- Holds the root of a bimetal strip in an overload relay and passes 63 A from it to a copper load strap.
- Datum: axis of the pole screw, and the strap's rear face for depth.
- Load strap: 2 mm thick, lies flat in front; its wide foot, brazed to this part, runs from 5.5 mm below the axis to 5.5 mm above. The M3.5 screw comes through it and needs thread here too.
- Bimetal: steel-faced, 12 mm wide, upright, from depth 10.9 to 22.9; its left face is 3.2 mm left of the axis. It must be free to bend from the axis's height upward, and ends 8.7 mm below.
- A heater is wound round the bimetal from 1 mm above the axis.
- Another live strap stands at depth 3.3, right of the axis, from 1 mm above it. It must not be touched.
- Load: up to 8.8 N sideways on the bimetal, 42.5 mm above the axis (estimate).
- The bimetal's tip is set to a gauge after assembly.
- 300,000 a year.

Setting the tip to a gauge means that something must bend and stay bent. This part does: soft DC01 steel, 2 mm thick, stamped into an angle. Steel also welds well to the bimetal, where copper would draw the heat out of the weld.

The web, 14.2 mm high, lies on the load strap and is tapped M3.5. The thread reaches 0.15 mm into the bend and must run on from the strap's, so both are drilled and tapped in one pass, after bending and brazing. At 2 mm it stays 1.3 mm clear of the live strap behind it.

The arm is stepped down to 8.7 mm and ends level with the screw axis. That fixes where the bimetal starts to bend.

The push on the tip twists the arm: 8.8 N x 46.9 mm / (0.285 x 8.7 x 2²) = 42 MPa, low enough for the setting to stay.

Steel costs some heat: about 0.13 mΩ, or 63² x 0.13 mΩ = 0.5 W. Tin protects it from rust.

The part in build123d (millimetres):

```python
"""Support. Takes the pole screw and carries the bimetal; it is bent in the open housing to set the tip to a gauge.

The screw's axis runs along y at x = 1.4, z = 14.5. The strap's rear face is at y = -4.9, depth counts toward +y, and z is up.
"""

from build123d import *

DRAFT = 0.5
CUT = Mode.SUBTRACT
WALL = 1.5
LOW_FRONT = -10
POLE_SCREW = (1.4, 14.5)
SCREW_SEAT = LOW_FRONT + 1.6  # y of the face under the screw's head
STRAP_Y = SCREW_SEAT + WALL
COPPER, COPPER_R = 2, 1.6
FOOT_X, FOOT_TOP, SUPPORT_STEP = 6.4, 20, 1  # right edge (x) and top (z) of the web, and the y where the arm steps down
STACK_Y, ROOT = (6, 18), (5.8, 14.5)  # width and welded root of the bimetal
BIMETAL_X = -1.8
AUX_THREAD = 3.5


def about(middle, half):
    return middle - half, middle + half


def pull(profile, plane, way, taper, mode):
    """Extrudes a profile from a plane along the vector way, narrowing by taper."""
    body = Solid.extrude(plane * profile.face(), way)
    if taper:
        body = body.draft(body.faces().filter_by(plane, reverse=True), Plane(plane.origin, z_dir=way), taper)
    add(body, mode=mode)


def draw(profile, ys, mode=Mode.ADD):
    """Extrudes an (x, z) profile from ys[0] to ys[1]; what is deeper than 3 mm gets the draft."""
    depth = ys[1] - ys[0]
    pull(profile, Plane.XZ.offset(-ys[0]), (0, depth, 0), DRAFT if abs(depth) > 3.01 else 0, mode)


def outline(points):
    return Face(Wire.make_polygon(points))


def corners(us, vs):
    return [(us[0], vs[0]), (us[1], vs[0]), (us[1], vs[1]), (us[0], vs[1])]


def peg(centre, d, ys, mode=Mode.ADD):
    draw(Face(Wire.make_circle(d / 2, Plane(centre))), ys, mode)


def across(points, xs, mode=Mode.ADD):
    """Extrudes a (y, z) outline along x."""
    pull(outline(points), Plane.YZ.offset(xs[0]), (xs[1] - xs[0], 0, 0), 0, mode)


def strip(line, thickness, radius):
    """The section of a bent strip, from its middle line and inner radius."""
    with BuildSketch() as section:
        with BuildLine():
            FilletPolyline(*line, radius=radius + thickness / 2)
        trace(line_width=thickness)
    return section.sketch


def support_line():
    x, y = BIMETAL_X - COPPER / 2, STRAP_Y + 1.5 * COPPER
    return [(FOOT_X, y), (x, y), (x, STACK_Y[1])]


with BuildPart() as support:
    with BuildSketch(Plane.XY.offset(ROOT[0])):
        add(strip(support_line(), COPPER, COPPER_R))
    extrude(amount=FOOT_TOP - ROOT[0])
    across(corners((SUPPORT_STEP, STACK_Y[1]), (ROOT[1], FOOT_TOP)), about(0, 8), CUT)
    peg(POLE_SCREW, AUX_THREAD, (STRAP_Y + COPPER, STRAP_Y + 2.4 * COPPER), CUT)

result = support.part
```
